This piece fixes a servo motor to its machine and carries the front bearing. Stations run rearward from the mounting face.

- Machine: 130 square face, corners R23; pilot 110 h7, 6 high; four M8 bolts on a 145 circle at 45°.
- Frame, from 12: register 118.5 H7, 6 deep; M6 threads on a 132 circle at 30°, 120°, 210°, 300°; cross outline, arms 77 wide, corners cut from (50, 38.5) to (38.5, 50).
- Bearing: 62 outside, from 5 to 21.
- Clamp plate: front face at 18.5, must spring 0.15; three M5 on an 88 circle at 30°, 150°, 270°; two 4 mm dowels at radius 37, 210° and 330°.
- Cover disc: 100.5 across, rear face at 2, front lip ending at -5; O-ring 100 × 3.5 at -2.9. Its rear spigot, 61.96 across, enters the bracket's 62 bearing seat from 2 to 5 and stops the bearing there.

Loads: 841 N radial at the bearing, 228 N forward, 13.8 N m. Coolant splashes it. 20,000 a year.

The pilot, mounting face and bearing seat must agree, or the shaft runs out against the machine. I make the 62 seat a through bore, so all three are turned in one chucking. The blank is die-cast A380, which gives the ribs and bosses at no extra cost at this volume.

The flange is 4.5 thick and rises to 12 at the bolts and the frame joint. A 3.5 web with six ribs carries the bearing hub, which ends at 18.35 to leave the clamp plate its 0.15 of spring.

The frame screws sit in counterbores 6.5 deep, so their 6 mm heads stay below the face. The spigot has a groove for a 1.5 O-ring.

In the pilot, a 106.2 rebate squeezes the cover's ring by 19%, behind a 20° lead-in. That leaves a rim only 0.5 thick at the mouth, which must be protected in handling.

CAD program (FreeCAD, mm):

```python
"""Front bracket."""

import math

import FreeCAD as App
import Part
from FreeCAD import Vector

STOCK = 0.5  # a side, on the faces of die castings that are machined
CLEARANCE = {2: 2.4, 2.5: 2.9, 3: 3.4, 4: 4.5, 5: 5.5, 6: 6.6}
LEAD_IN = 0.5
ROOT_R = 0.8
FLANGE, FLANGE_R, FLANGE_PLATE, FLANGE_T = 130, 23, 4.5, 12
PILOT_D, PILOT_H = 110, 6
MOUNT_CIRCLE, MOUNT_HOLE, MOUNT_CHAMFER, MOUNT_BOSS = 145, 9, 10.2, 17
HALF = FLANGE / 2
ARM, ARM_ROOT = 38.5, 50
TIE_CIRCLE = 132
TIE_ANGLE = 30
TIE_M = 6
TIE_COUNTERBORE = 11
TIE_SINK = 6.5
FRAME_BORE = 118
FRONT_SPIGOT_D = FRAME_BORE + 0.5
SPIGOT_L, SPIGOT_INNER_R = 6, 55
GROOVE_W = 2
GROOVE_DEPTH = 1.15
GROOVE_FROM = 1.8
COVER_AT = -PILOT_H
COVER_T = 8
CLAMP_CIRCLE = 88
CLAMP_ANGLE = 30
CLAMP_M = 5
REBATE_R, REBATE_AT, RECESS_R = 53.1, -0.9, 50.5  # with the cover's lip, the rebate makes a groove 4.1 wide that squeezes the ring by 19%
REBATE_MOUTH_R, REBATE_LEAD = 54.1, 2.7  # a lead-in of 20 degrees that starts outside the ring
FRONT_BEARING, FRONT_BEARING_AT = (30, 62, 16, 40), 5
FRONT_BEARING_END = FRONT_BEARING_AT + FRONT_BEARING[2]
RETAINER_RECESS = 2.5
DOWEL_R = 37
DOWEL_D = 4
DOWEL_PLAY = 0.4
RETAINER_AT = FRONT_BEARING_END - RETAINER_RECESS
HUB_AT = RETAINER_AT - 0.15  # the screws spring the retainer down by this nip, so that it grips the narrowest bearing too

ORIGIN, X_AXIS, Z_AXIS = Vector(0, 0, 0), Vector(1, 0, 0), Vector(0, 0, 1)


def polar(radius, angle):
    return radius * math.cos(math.radians(angle)), radius * math.sin(math.radians(angle))


def circle_of(diameter, count, first=0):
    return [polar(diameter / 2, first + k * 360 / count) for k in range(count)]


def turned_by(points, angle):
    c, s = polar(1, angle)
    return [(p[0] * c - p[1] * s, p[0] * s + p[1] * c, *p[2:]) for p in points]


def lean(height, angle):
    return height * math.tan(math.radians(angle))


MOUNT_HOLES = circle_of(MOUNT_CIRCLE, 4, 45)
TIE_HOLES = circle_of(TIE_CIRCLE, 4, TIE_ANGLE)
CLAMP_HOLES = circle_of(CLAMP_CIRCLE, 3, CLAMP_ANGLE)
DOWEL_HOLES = [polar(DOWEL_R, CLAMP_ANGLE + angle) for angle in (180, 300)]
CROSS = [p for k in range(4) for p in turned_by([(HALF, ARM, 1), (ARM_ROOT, ARM, 1.5), (ARM, ARM_ROOT, 1.5), (ARM, HALF, 1)], 90 * k)]


def outline(points, z=0, inset=0):
    """A closed outline; a third number rounds that corner. An inset needs the points counterclockwise."""
    path = []
    for before, point, after in zip(points[-1:] + points[:-1], points, points[1:] + points[:1]):
        corner = Vector(point[0], point[1], z)
        u = (corner - Vector(before[0], before[1], z)).normalize()
        v = (Vector(after[0], after[1], z) - corner).normalize()
        corner = corner + Vector(-u.y - v.y, u.x + v.x, 0) * (inset / (1 + u.dot(v)))
        if len(point) > 2:
            radius = point[2] - math.copysign(inset, u.x * v.y - u.y * v.x)
            half_turn = u.getAngle(v) / 2
            setback = radius * math.tan(half_turn)
            middle = corner + (v - u).normalize() * (radius / math.cos(half_turn) - radius)
            path.append((corner - u * setback, middle, corner + v * setback))
        else:
            path.append((corner,))
    edges = []
    for last, here in zip(path[-1:] + path[:-1], path):
        edges.append(Part.LineSegment(last[-1], here[0]).toShape())
        if len(here) == 3:
            edges.append(Part.Arc(*here).toShape())
    return Part.Wire(edges)


def tapered(points, z0, z1, draft):
    """A solid with that outline at z0, that narrows toward z1."""
    wires = [outline(points, z0), outline(points, z1, lean(abs(z1 - z0), draft))]
    faces = [Part.Face(wire) for wire in wires]
    for a, b in zip(wires[0].Edges, wires[1].Edges):
        a0, a1 = a.valueAt(a.FirstParameter), a.valueAt(a.LastParameter)
        b0, b1 = b.valueAt(b.FirstParameter), b.valueAt(b.LastParameter)
        if isinstance(a.Curve, Part.Circle):
            sweep = math.degrees(a.LastParameter - a.FirstParameter)
            faces.append(Part.makeLine(a0, b0).revolve(a.Curve.Center, a.Curve.Axis, sweep))
        else:
            faces.append(Part.Face(Part.makePolygon([a0, a1, b1, b0, a0])))
    return Part.makeSolid(Part.makeShell(faces))


def turned(points):
    """A round piece, from half of its section as (radius, z)."""
    section = Part.Face(outline(points)).rotated(ORIGIN, X_AXIS, 90)
    return section.revolve(ORIGIN, Z_AXIS, 360)


def cone(d, z0, z1, draft, at):
    """A boss, d across at its tip z1, that widens toward z0."""
    return Part.makeCone(d / 2 + lean(z1 - z0, draft), d / 2, z1 - z0, Vector(*at, z0))


def inside_corners(shape):
    """The sharp hollow edges of a piece."""
    hollow = []
    for edge in shape.Edges:
        middle = edge.valueAt((edge.FirstParameter + edge.LastParameter) / 2)
        faces = shape.ancestorsOfType(edge, Part.Face)
        a, b = [face.normalAt(*face.Surface.parameter(middle)) for face in (faces[0], faces[-1])]
        # Square to the bisector of the normals there is material only at a hollow edge
        if a.cross(b).Length > 0.2 and shape.isInside(middle + (a - b) * 0.02, 1e-6, False):
            hollow.append(edge)
    return hollow


def rib(inner, outer, thickness, z0, z1):
    """A drafted rib along X, of that thickness at its top z1."""
    root = thickness / 2 + lean(abs(z1 - z0), 2)
    corners = [(-root, z0), (root, z0), (thickness / 2, z1), (-thickness / 2, z1), (-root, z0)]
    profile = Part.makePolygon([Vector(inner, y, z) for y, z in corners])
    return Part.Face(profile).extrude(Vector(outer - inner, 0, 0))


def spigot(d):
    """The turned outside of a spigot with its O-ring groove, from its root at z = 0 to the far side of the groove."""
    r, bottom = d / 2, d / 2 - GROOVE_DEPTH
    return [(r, 0), (r, GROOVE_FROM), (bottom, GROOVE_FROM), (bottom, GROOVE_FROM + GROOVE_W), (r, GROOVE_FROM + GROOVE_W)]


def drill(d, at):
    """A drill that goes through all."""
    return Part.makeCylinder(d / 2, 60, Vector(*at, -30))


FRONT_SEAT_R = FRONT_BEARING[1] / 2
RECESS_AT = COVER_AT + COVER_T
FRONT_WEB_AT = RECESS_AT + 3.5
SPIGOT_END = FLANGE_T + SPIGOT_L
OUTSIDE_R = 86  # clears the flange's corners
FRONT_FACE_CUT = [(OUTSIDE_R, 0), (PILOT_D / 2, 0), (PILOT_D / 2, -PILOT_H + 0.4), (PILOT_D / 2 - 0.4, -PILOT_H)]
FRONT_BORE_CUT = [(REBATE_MOUTH_R, -PILOT_H), (REBATE_R, REBATE_LEAD - PILOT_H), (REBATE_R, REBATE_AT), (RECESS_R, REBATE_AT), (RECESS_R, RECESS_AT),
                  (FRONT_SEAT_R + LEAD_IN, RECESS_AT), (FRONT_SEAT_R, RECESS_AT + LEAD_IN), (FRONT_SEAT_R, HUB_AT - LEAD_IN), (FRONT_SEAT_R + LEAD_IN, HUB_AT)]
FRONT_SPIGOT_R = FRONT_SPIGOT_D / 2
CORE_OUT = [(63, -36, 1.5), (63, 25.5, 1.5), (55.8, 24.5, 1.5), (60.5, 8, 8), (60.5, -8, 8), (56.8, -23, 8), (48.4, -36, 1.5)]


def front_bracket_casting():
    face, joint, hub_end = -STOCK, FLANGE_T + STOCK, HUB_AT + STOCK

    # Flange with its cross and bosses
    frame = Part.makeCylinder(OUTSIDE_R, FLANGE_PLATE + STOCK, Vector(0, 0, face))
    mount_bosses = [cone(MOUNT_BOSS, 1, joint, 2, at) for at in circle_of(MOUNT_CIRCLE + 1.4, 4, 45)]
    frame = frame.fuse([tapered(CROSS, face, joint, 1)] + mount_bosses).removeSplitter()
    frame = frame.makeFillet(ROOT_R, inside_corners(frame))
    square = [(HALF, -HALF, FLANGE_R), (HALF, HALF, FLANGE_R), (-HALF, HALF, FLANGE_R), (-HALF, -HALF, FLANGE_R)]
    frame = frame.common(tapered(square, face, joint, 1)).removeSplitter()
    frame = frame.fuse([cone(TIE_COUNTERBORE + 3, 1, TIE_SINK + 2, 2, at) for at in TIE_HOLES])
    frame = frame.cut(Part.makeCylinder(SPIGOT_INNER_R + 2, 60, Vector(0, 0, -30)))

    # Pilot, web, bearing hub and spigot
    hub = turned([(PILOT_D / 2 + STOCK, -PILOT_H - STOCK), (PILOT_D / 2 + STOCK + 0.25, face, ROOT_R), (FRONT_SPIGOT_R + 1, face), (FRONT_SPIGOT_R + 1, joint),
                  (FRONT_SPIGOT_R + STOCK + 0.25, joint), (FRONT_SPIGOT_R + STOCK, SPIGOT_END + STOCK), (SPIGOT_INNER_R + 0.6, SPIGOT_END + STOCK),
                  (SPIGOT_INNER_R, FRONT_WEB_AT, 2), (FRONT_SEAT_R + 4.6, FRONT_WEB_AT, 2), (FRONT_SEAT_R + 3.9, hub_end), (FRONT_SEAT_R - 0.3, hub_end),
                  (FRONT_SEAT_R - 0.9, RECESS_AT - STOCK), (RECESS_R - STOCK - 0.25, RECESS_AT - STOCK, ROOT_R), (RECESS_R - STOCK, REBATE_AT - STOCK),
                  (REBATE_R - STOCK - 0.35, REBATE_AT - STOCK, ROOT_R), (REBATE_MOUTH_R - 2 * STOCK, -PILOT_H - STOCK)])
    web = rib(FRONT_SEAT_R + 2, SPIGOT_INNER_R + 1.5, 2.6, RECESS_AT + 1, SPIGOT_END - 2)
    ribs = [web.rotated(ORIGIN, Z_AXIS, CLAMP_ANGLE + 60 * k) for k in range(6)]
    hub = hub.fuse(ribs).removeSplitter()
    bosses = [cone(11, RECESS_AT + 1, hub_end, 2, at) for at in CLAMP_HOLES]
    bosses += [cone(DOWEL_D + 4, RECESS_AT + 1, hub_end, 2, at) for at in DOWEL_HOLES]
    hub = hub.fuse(bosses).removeSplitter()
    pocket = []
    for edge in inside_corners(hub):
        end = edge.Vertexes[0]
        if math.hypot(end.X, end.Y) < SPIGOT_INNER_R + 1 and end.Z > RECESS_AT:
            pocket.append(edge)
    hub = hub.makeFillet(ROOT_R, pocket)
    casting = frame.fuse(hub).removeSplitter()

    # A core-out in each arm of the cross
    core = tapered(CORE_OUT, joint, FLANGE_PLATE, 2.5)
    return casting.cut([core.rotated(ORIGIN, Z_AXIS, 90 * k) for k in range(4)])


turned_spigot = [(r, FLANGE_T + z) for r, z in spigot(FRONT_SPIGOT_D)] + [(FRONT_SPIGOT_R, SPIGOT_END - LEAD_IN), (FRONT_SPIGOT_R - LEAD_IN, SPIGOT_END)]
bracket = front_bracket_casting()
bracket = bracket.common(turned([*FRONT_FACE_CUT, *FRONT_BORE_CUT, (RECESS_R, HUB_AT), (RECESS_R, SPIGOT_END), *turned_spigot[::-1], (OUTSIDE_R, FLANGE_T)]))

for at in MOUNT_HOLES:
    bracket = bracket.cut(drill(MOUNT_HOLE, at))
    bracket = bracket.cut(Part.makeCone(MOUNT_CHAMFER / 2, 0, MOUNT_CHAMFER / 2, Vector(*at, 0)))
for at in TIE_HOLES:
    bracket = bracket.cut(drill(CLEARANCE[TIE_M], at))
    bracket = bracket.cut(Part.makeCylinder(TIE_COUNTERBORE / 2, 2 * TIE_SINK, Vector(*at, -TIE_SINK)))
for at in CLAMP_HOLES:
    bracket = bracket.cut(drill(CLEARANCE[CLAMP_M], at))
for at in DOWEL_HOLES:
    bracket = bracket.cut(drill(DOWEL_D + DOWEL_PLAY, at))

result = bracket
Part.show(result)
```
